Lower left panel of a rental pallet truck, 150 a year. It keeps feet from the wheels, gets rammed, and must come off quickly. Datum: x behind the fork heel, y left of centre, z above the floor.

It continues the covers above, whose outside has corners at (68, 322), (328, 335) and (445, 115). Their lower edge is at z 186.5 as far as x 203, rises to 213.5 at x 324 and stays there. It meets the right skirt at y 0 and the mast, whose front is at x 72, at y 273.

- Scanner at (280, 282), looking out level at z 156
- Bumper rail inside, z 120–135, welded to the skirt; its M10 bolt goes in from the front at y 288
- Safety edge outside, z 99: M5 screws at x 228, x 300 and 180 along the slanted flank; 12 mm plug at x 204
- Frame stay: M8, 190 along the flank, z 195

Keep 25 off the floor.

The bumper rail takes the heavy knocks, so the skirt can be plain 3 mm S235: laser-cut flat, then folded three times to an outside radius of 6. Every hole and slot is in the blank, and a dented skirt is cheap to replace, though its welded rail goes with it.

The scanner needs an open line at z 156. A slot 12 high starts at x 82, runs round the rear corner and stops 7 short of the tail's corner. It resumes 7 past it and ends 70 from the centre line. The bridge left at the bend ties the lower strip to the upper one, at the price of a narrow blind strip.

An 18 mm hole in the front return lets a key through to the bumper's bolt, once the forks are raised and propped: lowered, the carriage covers it. With one M8 screw at the stay, two screws free the whole skirt.

The front return stops 0.5 from the mast. The lower edge stays 30 off the floor all the way. If it rose to 59 toward the tail, like the upper edge, the toe of a shoe would fit under it, and at that height the drive wheel is only 35 inside the tail. The right skirt's designer is asked to keep its lower edge at 30 too, so that the tail is guarded on both sides and the edges meet at y 0.

The part in FreeCAD (millimetres):

```python
"""Left skirt. Here y runs to the right, so the skirt lies at negative y."""

import FreeCAD as App
import Part
from FreeCAD import Vector
from math import acos, atan2, cos, sin, tan

SEAM = 0.5  # gap between skirt and mast
MAST_Y = 214
MAST_H = 55
MAST_EDGE = 218
MAST_OUT = MAST_EDGE + MAST_H
FRONT_X, FRONT_Y, REAR_X, REAR_Y = 68, 322, 328, 335
TAIL_X, TAIL_Y, TAIL_TOP = 445, 115, 635
SKIRT_T = 3
SKIRT_R = 6
SKIRT_LOW = 30  # level all the way to the tail, to keep a shoe's toe from the drive wheel
SKIRT_TOP = [(FRONT_X - 5, 186), (203, 186), (REAR_X - 4, 213)]
SCAN_Z, SCAN_H, SCAN_FRONT = 156, 12, 82  # the scanners' slot
SCAN_END, SCAN_BRIDGE, SCAN_END_Y = 242, 7, 70  # it runs on into the tail, past a bridge at the bend
BUMPER_Z = 120
BUMPER_T = 15
SKIRT_BOLT_Y = 288
SKIRT_ACCESS = 18
BUMPER_MID = BUMPER_Z + BUMPER_T / 2
STAY_AT = 190
STAY_SCREW = 195
EDGE_Z = 99
EDGE_SCREWS, EDGE_FLANK_SCREW, EDGE_LEAD = (228, 300), 180, 204


def side_y(x):
    """Half the body's width at x: its sides flare toward the rear."""
    return FRONT_Y + (x - FRONT_X) * tan(FLARE)


def flank(s, inset=0):
    """The point s along the tail's slanted flank from the body's rear corner."""
    return (REAR_X + s * sin(SWEEP) - inset * cos(SWEEP), REAR_Y - s * cos(SWEEP) - inset * sin(SWEEP))


FLARE, SWEEP = atan2(REAR_Y - FRONT_Y, REAR_X - FRONT_X), atan2(TAIL_X - REAR_X, REAR_Y - TAIL_Y)
SKIRT_PATH = [(TAIL_X, 0), (TAIL_X, TAIL_Y, SKIRT_R), (REAR_X, REAR_Y, SKIRT_R), (FRONT_X, FRONT_Y, SKIRT_R), (FRONT_X, MAST_OUT + SEAM)]


def corner(before, point, after):
    """Start, middle and end of the corner at point (x, y, radius)."""
    p, size = Vector(*point[:2]), point[2] if len(point) > 2 else 0
    if not size:
        return [p]
    a, b = (Vector(*before[:2]) - p).normalize(), (Vector(*after[:2]) - p).normalize()
    half = acos(a.dot(b)) / 2
    return [p + a * (size / tan(half)), p + (a + b).normalize() * (size / sin(half) - size), p + b * (size / tan(half))]


def outline(points):
    """A closed face through corners."""
    turns = [corner(points[k - 1], p, points[(k + 1) % len(points)]) for k, p in enumerate(points)]
    edges = []
    for turn, following in zip(turns, turns[1:] + turns[:1]):
        if len(turn) == 3:
            edges.append(Part.Arc(*turn).toShape())
        edges.append(Part.LineSegment(turn[-1], following[0]).toShape())
    return Part.Face(Part.Wire(edges))


def inset(path, t):
    """The path that runs t to the left of a path that only turns left."""
    ways = [(Vector(*b[:2]) - Vector(*a[:2])).normalize() for a, b in zip(path, path[1:])]
    lefts = [Vector(-w.y, w.x, 0) for w in ways]
    shifts = [(m + n) * (t / (1 + m.dot(n))) for m, n in zip(lefts[:1] + lefts, lefts + lefts[-1:])]
    return [(p[0] + s.x, p[1] + s.y, *(r - t for r in p[2:])) for p, s in zip(path, shifts)]


def folded(path, t):
    """Section of a sheet, t thick, whose outside follows the path."""
    return outline(path + inset(path, t)[::-1])


def prism(points, way):
    """The polygon through points, extruded along way."""
    return Part.Face(Part.makePolygon(points + points[:1])).extrude(way)


def bore(d, place, length=10):
    """Cylinder of diameter d at place (point, direction), reaching length / 2 each way."""
    point, way = place
    return Part.makeCylinder(d / 2, length, point - way * (length / 2), way)


def on_side(x, z, deep=0):
    """Point on the body's side, and the direction out of it."""
    out = Vector(-sin(FLARE), cos(FLARE), 0)
    return Vector(x, side_y(x), z) - out * deep, out


def on_flank(s, z, deep=0):
    """Point on the tail's flank, and the direction out of it."""
    return Vector(*flank(s, deep), z), Vector(cos(SWEEP), sin(SWEEP), 0)


CLEAR = {3: 3.4, 4: 4.5, 5: 5.5, 6: 6.6, 8: 9, 10: 11, 16: 17}


def edge_screws():
    """Places of a safety edge's screws on the skirt's inside."""
    return [on_side(x, EDGE_Z, SKIRT_T) for x in EDGE_SCREWS] + [on_flank(EDGE_FLANK_SCREW, EDGE_Z, SKIRT_T)]


def make_right_skirt():
    skirt = folded(SKIRT_PATH, SKIRT_T).extrude(Vector(0, 0, TAIL_TOP))
    side = [(FRONT_X - 5, SKIRT_LOW), (TAIL_X + 5, SKIRT_LOW), (TAIL_X + 5, SKIRT_TOP[2][1])] + SKIRT_TOP[::-1]
    skirt = skirt.common(prism([Vector(x, 0, z) for x, z in side], Vector(0, 2 * REAR_Y, 0)))

    slot = SCAN_Z - SCAN_H / 2
    scan = [(SCAN_FRONT, MAST_Y), (REAR_X - 20, MAST_Y), flank(SCAN_END, 20), flank(SCAN_END, -20), (REAR_X + 20, REAR_Y + 20), (SCAN_FRONT, REAR_Y + 20)]
    skirt = skirt.cut(prism([Vector(x, y, slot) for x, y in scan], Vector(0, 0, SCAN_H)))
    skirt = skirt.cut(Part.makeBox(15, TAIL_Y - SCAN_BRIDGE - SCAN_END_Y, SCAN_H, Vector(TAIL_X - 10, SCAN_END_Y, slot)))

    for place in edge_screws():
        skirt = skirt.cut(bore(CLEAR[5], place))
    skirt = skirt.cut(bore(12, on_side(EDGE_LEAD, EDGE_Z)))  # the safety edge's plug
    skirt = skirt.cut(bore(CLEAR[8], on_flank(STAY_AT, STAY_SCREW)))
    skirt = skirt.cut(bore(SKIRT_ACCESS, (Vector(FRONT_X, SKIRT_BOLT_Y, BUMPER_MID), Vector(1, 0, 0))))  # way to the bumper's bolt, with the forks raised
    return skirt


result = make_right_skirt().mirror(Vector(0, 0, 0), Vector(0, 1, 0))
Part.show(result)
```
